Side panel over the battery of a driverless truck, 300 a year. It comes off whenever the battery is changed, and gets scraped by pallets.

x is from the truck's middle, y from its nose, z from the floor.

- Around it: hood to y = 250; bulkhead, 8 thick, with its rear face at y = 438, its edge at x = 389 up to z = 990, then sloping in to x = 349 at z = 1,016, level to x = 242, and down to z = 987 at x = 213, where it stays under the deck's top; lower wall to z = 277; deck at z = 988, reaching out to x = 230.
- Battery: outer face x = 368, lifting eyes up to z = 938.
- Isolator, 56 across, at y = 345, z = 417, and a 40 x 18 socket at z = 480. Both reach out to x = 412 and get a small screwed lid of their own.
- An emergency stop button for a 22.3 hole goes on top; it reaches 44 down from the panel.
- A side camera sits at y = 330, z = 925: its lead needs a 16 mm hole, its two screws are at ±16 in height.
- Cooling air enters here; the fan's grille has 3,900 mm² open.

Stay within x = 400 and z = 1,050.

A panel that is often removed and scraped should dent, not crack, so it is 2 mm DC01 sheet, laser-cut, bent and powder-coated.

The flank stands at x = 394, with 24 mm between its inside and the battery. Above the deck the sheet slopes in to a roof at z = 1,019. The stop button then ends at 975, 37 over the lifting eyes. From the roof it folds down to a flange on the deck; a second flange wraps behind the bulkhead. The folds stiffen the sheet without added ribs.

Two screws on the deck and three behind hold it. Their holes are 7.5 for M6, since the welded frame behind scatters. Gaps of 2 mm to the hood and 1 to the lower wall let it come off alone.

A window of 84 x 180 clears isolator and socket, with four clinch nuts round it for the lid. Eight slots of 100 x 6 open 4,700 mm² for the air, more than the fan's grille.

The part in CadQuery (millimetres):

```python
"""Right cover."""

import math
import cadquery as cq

BULK_Y = 430
BULK_T = 8
DECK_TOP = 988
LOOSE_M6 = 7.5
HOOD_REAR = 250
HOOD_FOOT = 278
COVER_T = 2
COVER_X = 394
COVER_TOP = 1019
SERVICE_Y = 345
SERVICE_Z = 417
STOP_X = 305
STOP_Y = 390
POD_EYE_Y = 330
POD_EYE_Z = 925
EYE_DUCT_D = 16
PANEL_HOLE = 22.3  # IEC 60947-5-1 cut-out for 22 mm buttons


def grid(us, vs):
    return [(u, v) for u in us for v in vs]


def pair(value, middle=0):
    """The middle plus the value, then the middle less the value."""
    return middle + value, middle - value


SIDES = (1, -1)
BULK_REAR = BULK_Y + BULK_T
COVER_REAR_HOLES, COVER_TOP_HOLES = grid([375], [330, 600, 930]), grid([197], [285, 400])
SERVICE_HOLES, POD_EYE_HOLES = grid(pair(68, SERVICE_Y), pair(95, SERVICE_Z)), grid([POD_EYE_Y], pair(16, POD_EYE_Z))


def folded(workplane, line, thickness, radius):
    """The section of a bent sheet about its middle line, with this inside radius."""
    points, stops = [cq.Vector(*p) for p in line], []
    ways = [(b - a).normalized() for a, b in zip(points, points[1:])]
    for side in SIDES:
        flank = []
        for point, before, after in zip(points, ways[:1] + ways, ways + ways[-1:]):
            turn, across = before.cross(after).z, cq.Vector(0, 0, 1).cross(before + after)
            spot = point + across * (side * thickness / 2 / (1 + before.dot(after)))
            if abs(turn) < 1e-6:
                flank.append([spot])
                continue
            bend = radius + thickness * (turn * side < 0)
            reach = bend * math.tan(before.getAngle(after) / 2)
            flank.append([spot - before * reach, spot + after * reach])
        stops += [stop[::side] for stop in flank[::side]]

    outline = workplane.moveTo(stops[0][0].x, stops[0][0].y)
    for start, *ends in stops[1:]:
        outline = outline.lineTo(start.x, start.y)
        for end in ends:
            outline = outline.tangentArcPoint((end.x, end.y), relative=False)
    return outline.close()


def cover_line(inset):
    """A side cover's section from its foot to its flange on the deck, this far inside its outer face."""
    return [(COVER_X - inset, HOOD_FOOT), (COVER_X - inset, 992 - inset / 2), (350 - inset / 4, COVER_TOP - inset), (240 + inset / 2, COVER_TOP - inset),
            (211 + inset / 2, DECK_TOP + COVER_T - inset), (185, DECK_TOP + COVER_T - inset)]


middle, rear = COVER_X - COVER_T / 2, BULK_REAR - COVER_T
cover = folded(cq.Workplane("XZ", origin=(0, rear, 0)), cover_line(COVER_T / 2), COVER_T, 2).extrude(rear - HOOD_REAR - 2)
flange_line = [(middle, rear - 5), (middle, BULK_REAR + COVER_T / 2), (COVER_X - 26, BULK_REAR + COVER_T / 2)]
cover = cover.union(folded(cq.Workplane("XY", origin=(0, 0, HOOD_FOOT)), flange_line, COVER_T, 2).extrude(700))

flank = cq.Workplane("YZ", origin=(middle - 2, 0, 0))
cover = (
    cover
    .cut(cq.Workplane("XZ", origin=(0, BULK_REAR + 5, 0)).pushPoints(COVER_REAR_HOLES).circle(LOOSE_M6 / 2).extrude(BULK_T + 5))
    .cut(cq.Workplane("XY", origin=(0, 0, DECK_TOP)).pushPoints(COVER_TOP_HOLES).circle(LOOSE_M6 / 2).extrude(5))
    .cut(cq.Workplane("XY", origin=(STOP_X, STOP_Y, COVER_TOP - 5)).circle(PANEL_HOLE / 2).extrude(5))
    .cut(flank.pushPoints([(POD_EYE_Y, POD_EYE_Z)]).circle(EYE_DUCT_D / 2).extrude(4))
    .cut(flank.pushPoints(POD_EYE_HOLES).circle(3.4 / 2).extrude(4))
    .cut(flank.pushPoints(grid([SERVICE_Y], range(720, 833, 16))).slot2D(100, 6).extrude(4))  # air inlet
    # the battery's isolator and service socket stand through it
    .cut(flank.center(SERVICE_Y, SERVICE_Z).rect(84, 180).extrude(4).edges("|X").fillet(8))
    .cut(flank.pushPoints(SERVICE_HOLES).circle(6.4 / 2).extrude(4))
)

result = cover
```
